A frame carries a carton-stacking gantry above a pallet, and one upright stands at each of its four corners. Measure from the upright's inner vertical edge, at floor level.
- It stands on a 12 mm foot plate and carries a beam whose underside is 2420 mm above the floor.
- Its two inner faces lie on the datum planes. Outward there is 120 mm of room both ways: one way the beam ends there, and the other way an open door leaf comes to rest against the upright at two of the corners.
- A sill 120 mm wide and 80 mm high butts against one inner face, centred 60 mm above the floor. Its full end must land on the upright.
- Higher up, a rail, a brace and the tabs of the guards are welded to it. At two corners cable ties are glued on.
- The gantry can push with 2200 N at the top, in either direction, shared by the four uprights. The top may move 5 mm at most, counted without help from the rest of the frame.
- The floor is washed daily.
- 80 are needed a year.

The sill's end sets the smallest face at 120 mm, and the push at the top has to agree with it. I take square tube, 120 x 120 x 4 mm, since the force may come from either side. Its corners are rounded to 8 mm, so the face is flat over 104 mm only, and the sill's two side walls meet the rounding. The gap there, from 1 mm at the inside of the wall to 8 mm at the outside, must be filled with weld.

Each upright gets 2200 / 4 = 550 N. As a free cantilever 2408 mm long, with a second moment of about 4.0 million mm4, it moves 3.2 mm. An 80 x 80 x 4 mm tube would move about 11.5 mm and leave part of the sill's end in the air.

The length is 2420 less the 12 mm foot plate: 2408 mm. Stainless 304 needs no coating that washing or welding could damage. Square saw cuts at both ends are all the work; the post has no holes, because everything fixed to it is welded or glued on.

The part in FreeCAD (millimetres):

```python
"""Corner post. The origin is in the middle of the tube: 60 outward from both inner faces and 1216 above the floor. Z points up."""

import FreeCAD as App
import Part
from FreeCAD import Vector

CELL_TOP = 2500
POST, BEAM_H, TUBE_WALL = 120, 80, 4  # wall
FOOT_T = 12
BEAM_UNDER = CELL_TOP - BEAM_H
CORNER_POST = (POST, POST, TUBE_WALL, BEAM_UNDER - FOOT_T)


def rounded_bar(w, h, radius, length):
    bar = Part.makeBox(w, h, length, Vector(-w / 2, -h / 2, -length / 2))
    upright = [e for e in bar.Edges if abs(e.CenterOfMass.z) < 0.001]
    return bar.makeFillet(radius, upright)


def tube_of(w, h, wall, length):
    outer = rounded_bar(w, h, 2 * wall, length)
    inner = rounded_bar(w - 2 * wall, h - 2 * wall, wall, length)
    return outer.cut(inner)


result = tube_of(*CORNER_POST)
Part.show(result)
```
